- The drum winds a 1 mm braided wire that moves a walking robot. It stores up to eight turns in one layer, centred near z = 18. Datum: the motor-side end of its bearing, z away from the motor.
- Pull: 205 N at a landing. The gearhead accepts shocks up to 4.5 N·m.
- Bearing: 25 × 37 × 7 mm, z = 0 to 7. A fixed cup fills its bore, and the cup's screw heads reach z = 9.5 within 22 mm diameter.
- Shaft: 6 mm with a 0.5 mm flat, ending at z = 20.
- A cover closes the far end at z = 29. It has a 27.98 mm spigot, 1.5 mm long, and eight 2.9 mm holes on a 34 mm circle.
- A fixed 6 mm post stands 26 mm from the axis, up to z = 13.
- A broken wire must be replaceable with the winch assembled.
- Eight are made a year.

The barrel is 38 mm across, so the wire pulls at 19.5 mm and a landing makes 4.0 N·m, inside the gearhead's 4.5. Its 10 mm width holds eight turns with room for a ninth, between flanges 3 mm high.

The drum is turned from 6061 bar. The bearing seat, the 6 mm bore and the 42 mm outside are cut in one chucking, which keeps them true to one another. The cover's 28 mm recess needs a second, with the drum turned round and the 42 mm outside clocked to run true within 0.03 mm. Both ends are hollow, round the cup on one side and under the cover on the other, with a 9 mm web between them. An M5 set screw in the web bears on the shaft's flat. It is reached through a hole in the barrel when the wire is off.

On the motor side the outside drops to 42 mm behind the flange, which clears the fixed post by 2 mm; the flange itself passes it with 1 mm.

The wire's knot sits in a 4 mm pocket open at the rim, and a 1.5 mm hole leads the wire through the flange to the barrel. A new wire goes in from outside. The edges that the wire bears on, round the set screw's hole in the barrel and where the 1.5 mm hole leaves the flange, would chafe its braid if they were sharp: both are rounded by 0.2 mm and polished. Each hole comes within 0.25 mm of the corner between barrel and flange, which leaves no room for a larger radius.

The part in build123d (millimetres):

```python
"""Drum. Here z = 0 is the set screw's axis: add 16 for the brief's z, which runs the same way."""

import math
from build123d import *

M5_CLEAR = 5.5
M25_CORE = 2.05
DRUM_D, DRUM_FROM, DRUM_TO = 44, -16, 13
BARREL_D, BARREL_FROM, BARREL_TO = 38, -3, 7  # takes nine turns in one layer; the flanges stand two wires above it
FLANGE_T, SKIRT_D = 2, 42  # on the motor's side the drum is turned down to clear the fixed post
DRUM_ROOM_D, DRUM_HUB, DRUM_HOLLOW = 34, (-4.5, 4.5), 28
DRUM_HOLES = 8
DRUM_HOLE_R = 17
DRUM_THREAD, DRUM_DRILL = 5, 6.5
SET_SCREW_D = 5
SET_SCREW_R = 11
KNOT_D, KNOT_R = 1.5, 20  # the wire passes through the flange, and two dead turns take its pull off the hole
KNOT_POCKET, KNOT_Z = (4, 5.5), 10  # open to the outside, so that a wire is changed with the winch in place
WIRE_EDGE_R = 0.2  # polished, on the two holes' edges that the wire bears on, so that they don't chafe its braid
SHAFT_D = 6
DRUM_BEARING = (25, 37, 7, 28.8)  # 6805
PRESS = 0.01  # half of the bearing's interference in its seat
DRUM_SEAT = DRUM_BEARING[1] - 2 * PRESS
CUP_END = DRUM_FROM + DRUM_BEARING[2]


def polar(r, angle):
    return r * math.cos(math.radians(angle)), r * math.sin(math.radians(angle))


def half_section(steps):
    """Outline for a revolve about z, from (diameter, z) corners."""
    with BuildSketch(Plane.XZ) as sketch:
        Polygon(*[(d / 2, z) for d, z in steps], align=None)
    return sketch.sketch


def radial(angle, r, z):
    """A plane at radius r that faces away from the z axis."""
    return Plane(origin=(*polar(r, angle), z), x_dir=(0, 0, 1), z_dir=(*polar(1, angle), 0))


COVER_HOLES = [polar(DRUM_HOLE_R, k * 360 / DRUM_HOLES) for k in range(DRUM_HOLES)]
SET_SCREW_ANGLE, KNOT_ANGLE = 0, 90 + 180 / DRUM_HOLES
DRUM_MOTOR_SIDE = [(DRUM_BEARING[1] + 1, DRUM_FROM), (DRUM_SEAT, DRUM_FROM + 0.5), (DRUM_SEAT, CUP_END), (DRUM_ROOM_D, CUP_END), (DRUM_ROOM_D, DRUM_HUB[0]), (SHAFT_D + 0.8, DRUM_HUB[0]), (SHAFT_D, DRUM_HUB[0] + 0.4)]
DRUM_COVER_SIDE = [(DRUM_HOLLOW + 0.6, DRUM_TO), (DRUM_HOLLOW, DRUM_TO - 0.3), (DRUM_HOLLOW, DRUM_HUB[1]), (SHAFT_D, DRUM_HUB[1])]
DRUM_SKIRT = [(SKIRT_D - 1, DRUM_FROM), (SKIRT_D, DRUM_FROM + 0.5), (SKIRT_D, BARREL_FROM - FLANGE_T - (DRUM_D - SKIRT_D) / 2), (DRUM_D, BARREL_FROM - FLANGE_T)]
DRUM_BARREL = [(DRUM_D, BARREL_FROM - 0.5), (DRUM_D - 1, BARREL_FROM), (BARREL_D, BARREL_FROM), (BARREL_D, BARREL_TO), (DRUM_D - 1, BARREL_TO), (DRUM_D, BARREL_TO + 0.5)]
ON_BARREL, ON_RIM = radial(SET_SCREW_ANGLE, BARREL_D / 2, 0), radial(KNOT_ANGLE, DRUM_D / 2, KNOT_Z)
KNOT_HOLE = (*polar(KNOT_R, KNOT_ANGLE), DRUM_TO)

with BuildPart() as drum:
    revolve(half_section(DRUM_SKIRT + DRUM_BARREL + [(DRUM_D, DRUM_TO - 0.5), (DRUM_D - 1, DRUM_TO)] + DRUM_COVER_SIDE + DRUM_MOTOR_SIDE[::-1]).rotate(Axis.Z, 180), Axis.Z)  # its seam lies across from the set screw, clear of the rounded edge
    with Locations(*[(x, y, DRUM_TO) for x, y in COVER_HOLES]):
        CounterBoreHole(M25_CORE / 2, 2.5 / 2, DRUM_THREAD, depth=DRUM_DRILL)
    with Locations(ON_BARREL):
        CounterBoreHole(SET_SCREW_D / 2, M5_CLEAR / 2, BARREL_D / 2 - SET_SCREW_R, depth=BARREL_D / 2)
    with Locations(ON_RIM):
        Hole(KNOT_POCKET[0] / 2, KNOT_POCKET[1])
    with Locations(KNOT_HOLE):
        Hole(KNOT_D / 2, DRUM_TO - BARREL_TO + 1)
    wire_edges = ((ON_BARREL.origin, M5_CLEAR), (Vector(*KNOT_HOLE[:2], BARREL_TO), KNOT_D))
    fillet([e for e in drum.edges() for centre, d in wire_edges if abs((e @ 0.5 - centre).length - d / 2) < 0.05], WIRE_EDGE_R)

result = drum.part
```
